Clamps the flared end of an oil pipe into a port; each steering gear has four such joints, so 400,000 are needed a year.
- The pipe is 6 mm across. Its flare is 8.6 mm across, and when seated its back lies 12 mm below the port's face.
- The port is threaded M12 x 1 for 11.5 mm; below that the hole is 11 mm across.
- The part must press on the flare before it meets the port's face.
- It slides on the pipe before the end is flared, and must turn without twisting the pipe.
- Oil at 100 bar lifts the flare with about 0.6 kN.
- Tightened with a 13 mm spanner, in road salt.

At 400,000 a year this is a cold heading job: C10C wire, upset and pierced, with a rolled thread and zinc plating. There is almost no chip waste.

The 6.2 mm bore slides and turns freely on the 6 mm pipe, yet leaves a broad ring to press on the flare's back.

That back lies 12 mm down, half a millimetre beyond the port's last thread. The tip is therefore a plain nose, 10.4 mm across and 1.5 mm long, which enters the 11 mm hole below.

Nose and threaded shank together are 14 mm long. With the flare seated, the hexagon still stands 2 mm off the port's face, so all the tightening force goes into the seal.

The hexagon is 13 mm across flats and 4.5 mm high, only a short upset from the 12 mm shank, and its outer corners are chamfered.

The model, in FreeCAD:

```python
"""Tube nut. z runs out of the port from the nose's tip, which lies 12 mm below the port's face when the flare is seated."""

import math

import FreeCAD as App
import Part
from FreeCAD import Vector

LINE_D = 6
NUT_THREAD = 12
NUT_HEX = 13
NUT_NOSE = 10.4
NUT_BORE = LINE_D + 0.2
NUT_L = (1.5, 14, 18.5)


def turned(profile):
    """A solid profile of (diameter, z) points turned about the z axis, closed to the axis."""
    points = [(0, profile[0][1]), *((d / 2, z) for d, z in profile), (0, profile[-1][1])]
    wire = Part.makePolygon([Vector(x, 0, z) for x, z in points + points[:1]])
    return Part.Face(wire).revolve(Vector(0, 0, 0), Vector(0, 0, 1), 360)


def hexagon(flats, start, end):
    r = flats / 2 / math.cos(math.pi / 6)
    points = [
        Vector(r * math.cos(i * math.pi / 3), r * math.sin(i * math.pi / 3), start)
        for i in range(6)
    ]
    wire = Part.makePolygon(points + points[:1])
    return Part.Face(wire).extrude(Vector(0, 0, end - start))


nose, thread, top = NUT_L
shank = turned([(NUT_NOSE, 0), (NUT_NOSE, nose), (NUT_THREAD, nose + 0.8), (NUT_THREAD, thread)])
head = hexagon(NUT_HEX, thread, top).common(
    turned([(NUT_HEX + 3, thread), (NUT_HEX + 3, top - 1), (NUT_HEX - 0.5, top)])
)
bore = Part.makeCylinder(NUT_BORE / 2, top)

result = shank.fuse(head).cut(bore).removeSplitter()
Part.show(result)
```
